The magnetic body of a round holding magnet leads flux from a ring coil into a steel workpiece, which must take 490 N to pull off; the hot coil gives 450 ampere-turns. Measured from the axis and the coil's seat, the coil assembly has a 23.4 mm bore with 0.3 mm chamfers at its ends, is 43.6 mm across and 18.2 mm high, and needs 1 mm of resin above it that stays below the working face. Its peg, 2.3 mm across and 2 mm long, points down 14.2 mm from the axis. On that same radius, 1.5 mm above the seat, two leads leave through a rubber grommet whose 7.4 mm plug wants 0.4 mm of squeeze. Before the grommet goes in, a 1.2 mm tip solders the leads to the coil's terminals through its hole. An M6 screw on the axis reaches 6 to 12 mm into the flat back. The body may be 55 mm across and 30 mm high, meets oil mist, and is needed 20,000 times a year.

Flux sets the sizes. A 23 mm pole fits the coil, and a rim of 45 mm bore and 50 mm outside leaves 0.7 mm round it for resin. After the edge breaks the faces are 387 and 267 mm², so 490 N takes 0.44 mWb: 1.1 T in the pole and 1.2 T in the rim's wall. The 6 mm base gives that flux π × 23 × 6 = 433 mm².

Pole, base and rim are one piece, because any joint would be an air gap. Cold extrusion in low-carbon steel suits 20,000 a year and avoids cutting a 21 mm deep groove from solid; its punch leaves 0.5 mm floor radii. Annealing restores permeability, and nickel keeps rust off.

The M6 thread runs 12 mm deep, past the base into the pole's root. The lead hole is 7 mm, 7.5 mm above the back. The peg's hole is 2.5 mm wide and 2.3 mm deep before the drill point, so the peg can't bottom.

CAD program (CadQuery, mm):

```python
"""Pot. It stands on its back at z = 0; the coil's seat, the brief's datum, is at z = 6."""

import math
import cadquery as cq

pot_d = 50
pot_h = 27
rim_bore = 45
pole_d = 23
base_t = 6  # just over half the pole's radius, so that the base carries the pole's flux
floor_r = 0.5  # the extrusion punch's corners
outer_break = 0.5
pole_break = 0.4
bore_break = 0.2
thread_d = 6  # mounting thread M6 x 1 (ISO 261) in the back
thread_pitch = 1
thread_depth = 12  # full thread: a host's screw may reach 6 to 12 in
tap_lead = 1.5 * thread_pitch  # the tap's chamfered tip goes this much deeper
tap_drill_d = thread_d - thread_pitch
tap_drill_depth = 15.5  # to the end of the full diameter
thread_sink_d = 6.6
drill_angle = 118
lead_hole_d = 7  # radial, toward +y; wide enough for a soldering tip beside the leads
lead_z = 7.5  # the lead hole, the terminals and the leads lie in one line at this height
lead_hole_depth = 2.8  # to the end of the full diameter, just through the wall
lead_sink_d = 8
peg_y = 14.2  # the bobbin's peg and its hole in the floor turn the terminals to the lead hole
peg_hole_d = 2.5
peg_hole_depth = 2.3  # to the end of the full diameter
peg_sink_d = 3.1
lead_hole_plane = cq.Plane(origin=(0, pot_d / 2, lead_z), xDir=(1, 0, 0), normal=(0, 0, -1))  # its y runs into the pot


def point_height(d):
    return d / 2 / math.tan(math.radians(drill_angle / 2))


def drilled_section(d, depth, sink_d):
    """Half section of a drilled hole with its point and a 90 degree countersink: radius, depth."""
    return [(0, 0), (sink_d / 2, 0), (d / 2, (sink_d - d) / 2), (d / 2, depth), (0, depth + point_height(d))]


def drilled_hole(plane, d, depth, sink_d):
    """The drilled hole as a solid, from the plane's origin along its y."""
    return (
        cq.Workplane(plane)
        .polyline(drilled_section(d, depth, sink_d))
        .close()
        .revolve(360, (0, 0, 0), (0, 1, 0))
    )


pot = cq.Workplane("XY").circle(pot_d / 2).extrude(pot_h).edges("%CIRCLE").chamfer(outer_break)

# Coil groove
groove = (
    cq.Workplane("XY", origin=(0, 0, base_t))
    .circle(rim_bore / 2)
    .circle(pole_d / 2)
    .extrude(pot_h - base_t)
)
pot = pot.cut(groove).faces(">Z[1]").edges().fillet(floor_r)

# Edge breaks
pot = pot.faces(">Z").edges(cq.selectors.RadiusNthSelector(0)).chamfer(pole_break)
pot = pot.faces(">Z").edges(cq.selectors.RadiusNthSelector(1)).chamfer(bore_break)

# Blind M6 mounting thread, up into the pole's root
pot = pot.cut(drilled_hole(cq.Plane.named("XZ"), tap_drill_d, tap_drill_depth, thread_sink_d))
pot = pot.cut(cq.Workplane("XY").circle(thread_d / 2).extrude(thread_depth + tap_lead))

# Lead hole
pot = pot.cut(drilled_hole(lead_hole_plane, lead_hole_d, lead_hole_depth, lead_sink_d))

# Hole for the bobbin's peg
floor = cq.Plane(origin=(0, peg_y, base_t), xDir=(1, 0, 0), normal=(0, 1, 0))
pot = pot.cut(drilled_hole(floor, peg_hole_d, peg_hole_depth, peg_sink_d))

result = pot
```
